- An electronics tray slides by hand into a pressure tube, forward along a fixed square rail under the crown. This part closes the rail's aft end and turns the tray upright as it arrives.
- Rail: 15 x 15 mm outside, 13 x 13 inside. Its top is 83.6 mm from the tube's axis; the bore's radius is 84 mm.
- Tray discs: 6 mm acetal, each with a notch 15.6 mm wide at the top, its floor 67 mm from the axis.
- Room: the tube's aft cap comes to within 22 mm of the rail's end.
- The tray may start a few degrees out of true.
- Dry inside. 20 a year.

A square rail end would catch on the first disc unless the tray came in dead upright. This nose tapers over 16 mm from the rail's full 15 x 15 mm to a tip 3 mm wide and 5 mm high, and stays 6 mm clear of the cap.

The notch is 12.6 mm wider than the tip. At about 81 mm from the axis, that catches a tray turned up to 4 degrees either way. The flanks slope about 20 degrees, so a steady push turns the tray without jamming.

The top stays flush with the rail, because at most 0.4 mm is free under the bore; the underside takes the rest of the taper.

A 12.8 mm square spigot, 10 mm long with a chamfered end, is bonded into the rail. PA12 slides well on acetal, and sintering makes the lopsided taper directly.

The part in CadQuery (millimetres):

```python
"""Rail nose. Finds the discs' notches, and turns the tray upright.

Origin: the middle of the rail's aft end, 76.1 above the tube's axis; x forward, z up.
"""

import cadquery as cq

PLAY = 0.2
RAIL_W = 15
RAIL_WALL = 1
RAIL_NOSE_L, RAIL_TIP, RAIL_SPIGOT_L = 16, (3, 5), 10

spigot = RAIL_W - 2 * RAIL_WALL - PLAY
nose = (
    cq.Workplane("YZ")
    .rect(RAIL_W, RAIL_W)
    .workplane(offset=-RAIL_NOSE_L)
    .center(0, (RAIL_W - RAIL_TIP[1]) / 2)
    .rect(*RAIL_TIP)
    .loft()
)
nose = nose.union(
    cq.Workplane("YZ")
    .rect(spigot, spigot)
    .extrude(RAIL_SPIGOT_L)
    .faces(">X")
    .edges()
    .chamfer(1)
)

result = nose
```
